Each soldering iron of a two-iron robot must lean up to 30° either way from upright, set by hand and then locked. This part carries the iron. Datum: the pivot, on the face of the plate behind; x toward the iron, y up, z forward.

- Plate behind: flat at z 0, M4 threads at (0, 0) and (19, 0), which stay still while the iron leans.
- Iron holder: a sleeve 44 mm long with its axis at x 49, z 15, and a flat at x 36. M3 threads in the flat at y ±10, z 15.
- M4 heads with spring washers stand on the part.
- Load: about 8 N straight up when the iron's tip lands; it must not slip. Upright, the tip is at (49, −89).
- The holder reaches about 60 °C.
- One iron is on the left and one on the right, turned half round.
- Yearly need: 600.

At full lean the tip is up to 49 cos 30° + 89 sin 30° = 87 mm out from the pivot, so landing puts 8 N × 87 mm = 0.70 N m on it. A lock screw 19 mm out needs only 0.70/0.019 = 37 N of friction to hold that, so one M4 screw in an arc slot is enough and no teeth are needed.

The slot is 4.5 mm wide on a 19 mm radius and covers 30° each way. The plate is 5 mm thick and fans out from a narrow nose at the pivot to 36 mm. That leaves about 6 mm of metal above and below the slot's ends.

At x 29 to 36 a flange stands 24 mm high. Its outer face meets the sleeve's flat, and two M3 screws pass through it from the pivot side. I mill plate and flange from one piece of 6061-T6, because a bolted joint here would add play at the tip. It is anodised.

The part is symmetrical about x, so turned half round it serves the other iron.

CAD program (CadQuery, mm):

```python
"""Tilt plate. Turns about its origin; the iron lies toward +x."""

import math

import cadquery as cq

CLEAR = {2: 2.4, 3: 3.4, 4: 4.5, 5: 5.5, 6: 6.6, 8: 9}
LOCK_R = 19
TILT = 30
TILT_T, TILT_HALF, TILT_NOSE, TILT_KNEE, TILT_FLANGE, TILT_FLANGE_H = 5, 18, 6, 13, (29, 36), 24
IRON_Z = 15
SLEEVE_SCREWS = (-10, 10)


def polar(r, angle):
    a = math.radians(angle)
    return (r * math.cos(a), r * math.sin(a))


def arc_slot(r, angle, width, depth):
    """A round-ended slot along an arc about the origin, from -angle to angle."""
    w = width / 2
    x, y = polar(r, angle)
    dx, dy = polar(w, angle + 90)
    return (
        cq.Workplane("XY")
        .moveTo(*polar(r - w, -angle))
        .threePointArc((r - w, 0), polar(r - w, angle))
        .threePointArc((x + dx, y + dy), polar(r + w, angle))
        .threePointArc((r + w, 0), polar(r + w, -angle))
        .threePointArc((x + dx, -y - dy), polar(r - w, -angle))
        .close()
        .extrude(depth)
    )


flange = (
    cq.Workplane("XY", origin=(TILT_FLANGE[0], 0, 0))
    .box(TILT_FLANGE[1] - TILT_FLANGE[0], 2 * TILT_HALF, TILT_FLANGE_H, centered=(False, True, False))
)

plate = (
    cq.Workplane("XY")
    .polyline([(-TILT_NOSE, -5), (TILT_KNEE, -TILT_HALF), (TILT_FLANGE[1], -TILT_HALF), (TILT_FLANGE[1], TILT_HALF), (TILT_KNEE, TILT_HALF), (-TILT_NOSE, 5)])
    .close()
    .extrude(TILT_T)
    .edges("|Z and (not >X)")
    .fillet(4)
    .cut(arc_slot(LOCK_R, TILT, CLEAR[4], TILT_T))
    .union(flange)
    .faces("<Z")
    .workplane(origin=(0, 0, 0))
    .hole(4.2, TILT_T)
    .faces(">X")
    .workplane(origin=(TILT_FLANGE[1], 0, 0))
    .pushPoints([(y, IRON_Z) for y in SLEEVE_SCREWS])
    .hole(CLEAR[3], TILT_FLANGE[1] - TILT_FLANGE[0])
)

result = plate
```
